We need the load-carrying frame of a small speed quadcopter, 100 a year. It lies between a hub in front and a tail behind, both 50.8 mm across.

From the body axis, with X sideways:
- Four motors at radius 105, at 45°, 135°, 225° and 315°. Each pulls forward with 15 N and may move 0.2 mm. Their pads are 30 mm across.
- Motor screws: M3, two on a 19 mm diagonal at 45° to the arm, two on a 16 mm one at 135°.
- Hub: four M3 at (±10, ±10). Tail: two M3 at (±20.5, 0), with 5.5 mm heads bearing on your front face.
- Fairings on both sides of each arm are 12 mm thick at radius 25 and 8 at radius 90. Stay flush with them.

Three motor leads, a bundle 4.7 deep and 3.3 wide, run in the front face from radius 94 to 21. Cooling air must pass between the arms inside radius 23. Keep it light.

Stiffness decides this part. I mill it from 8 mm 7075-T6 plate, which is equally strong in all directions once grooved, and anodise it black.

The leads get a groove 4.4 mm wide and 5 mm deep, which leaves 3 mm of floor. Midway along an arm that gives about 300 mm⁴, so 3 x 71,000 x 300 / 80³ = 125 N/mm, and 15 N moves a motor by 0.12 mm. Stress near the root is about 15 MPa, far below yield.

Four windows between the arms pass the air and save mass. Two of them leave a 7 mm wide seat for the tail screws' heads. Each pad also loses two 8 mm holes, a 6 mm hole and a central slot. All screw holes are 3.4 mm. Arms meet the centre in 4 mm fillets and the pads in 2 mm ones, which a small cutter can leave.

CAD program (build123d, mm):

```python
"""Cross. Z points forward along the body axis; it is 0 on the hub's motor pads, 6 mm ahead of the cross's front face."""

import math
from build123d import *

OUTSIDE = 50  # side of the square that each air window is cut from
M3_CLEAR = 3.4
ARMS = (45, 135, 225, 315)  # degrees from X
ARM_R = 105
PAD_D, PAD_T = 30, 6
CROSS_T = 8
CROSS_FRONT = -PAD_T
CROSS_R = 25.4
ARM_ROOT, ARM_TIP = (25, 12), (90, 8)  # radius, thickness
ROOT_BLEND = 4
PAD_BLEND = 2  # the router's cutter leaves it
FAIRING_SPAN = (15, 92)
MOTOR_HOLES = [(45, 19), (135, 16), (225, 19), (315, 16)]  # degrees from the arm, diagonal
PAD_WINDOWS = [(0, 9.5, 8), (0, -9.5, 8), (10.4, 0, 6)]  # along the arm, across it, diameter; they lighten the cross
SLOT_L, SLOT_W = 11.5, 5
CHANNEL_W = 4.4
GROOVE_SPAN, GROOVE_DEPTH = (18.5, 97), 5  # for the motor leads, whose heat the aluminium takes
AIR_WINDOW_R, AIR_WINDOW_CORNER = 23, 2.3  # four windows between the arms, through hub floor and cross
TAIL_SCREW_R = 20.5
TAIL_SEAT_D = 7
STACK_HOLES = 20


def polar(radius, degrees):
    return radius * math.cos(math.radians(degrees)), radius * math.sin(math.radians(degrees))


def arm_half(radius):
    (r0, t0), (r1, t1) = ARM_ROOT, ARM_TIP
    return (t0 + (t1 - t0) * (radius - r0) / (r1 - r0)) / 2


PODS = [Rot(0, 0, a) * Pos(ARM_R, 0) for a in ARMS]
MOTOR_SCREWS = [polar(diagonal / 2, a) for a, diagonal in MOTOR_HOLES]
STACK_SCREWS = [polar(STACK_HOLES / math.sqrt(2), a) for a in ARMS]
TAIL_SCREWS = [(TAIL_SCREW_R, 0), (-TAIL_SCREW_R, 0)]


def air_window(screw_seat=False):
    """The window between two arms that lies on +X; with screw_seat it leaves a seat for a tail screw."""
    with BuildSketch() as window:
        with Locations((ARM_ROOT[1] / math.sqrt(2), 0)):
            Rectangle(OUTSIDE, OUTSIDE, rotation=-45, align=(Align.MIN, Align.MIN))
        Circle(AIR_WINDOW_R, mode=Mode.INTERSECT)
        if screw_seat:
            with Locations((TAIL_SCREW_R + TAIL_SEAT_D / 2, 0)):
                SlotOverall(2 * TAIL_SEAT_D, TAIL_SEAT_D, mode=Mode.SUBTRACT)
        offset(amount=-AIR_WINDOW_CORNER)
        offset(amount=AIR_WINDOW_CORNER)
    return window.sketch


def lead_groove():
    with BuildSketch() as groove:
        with Locations((sum(GROOVE_SPAN) / 2, 0)):
            SlotOverall(GROOVE_SPAN[1] - GROOVE_SPAN[0], CHANNEL_W)
    return groove.sketch


def cross_outline():
    inner, outer = FAIRING_SPAN
    with BuildSketch() as outline:
        Circle(CROSS_R)
        with PolarLocations(0, 4, ARMS[0]):
            Polygon((inner, -arm_half(inner)), (outer, -arm_half(outer)), (outer, arm_half(outer)), (inner, arm_half(inner)), align=None)
        with Locations(*PODS):
            Circle(PAD_D / 2)
        for radius, blend in ((CROSS_R, ROOT_BLEND), (ARM_R - PAD_D / 2, PAD_BLEND)):
            fillet([v for v in outline.vertices() if abs(math.hypot(v.X, v.Y) - radius) < 1 and abs(abs(v.X) - abs(v.Y)) < 12], blend)
    return outline.sketch


with BuildPart() as cross:
    with BuildSketch(Plane.XY.offset(CROSS_FRONT)):
        add(cross_outline())
        with PolarLocations(0, 2):
            add(air_window(screw_seat=True), mode=Mode.SUBTRACT)
        with PolarLocations(0, 2, 90):
            add(air_window(), mode=Mode.SUBTRACT)
        with Locations(*STACK_SCREWS, *TAIL_SCREWS):
            Circle(M3_CLEAR / 2, mode=Mode.SUBTRACT)
        with Locations(*PODS):
            SlotOverall(SLOT_L, SLOT_W, mode=Mode.SUBTRACT)
            with Locations(*MOTOR_SCREWS):
                Circle(M3_CLEAR / 2, mode=Mode.SUBTRACT)
            for x, y, diameter in PAD_WINDOWS:
                with Locations((x, y)):
                    Circle(diameter / 2, mode=Mode.SUBTRACT)
    extrude(amount=-CROSS_T)
    with BuildSketch(Plane.XY.offset(CROSS_FRONT)):
        with PolarLocations(0, 4, ARMS[0]):
            add(lead_groove())
    extrude(amount=-GROOVE_DEPTH, mode=Mode.SUBTRACT)

result = cross.part
```
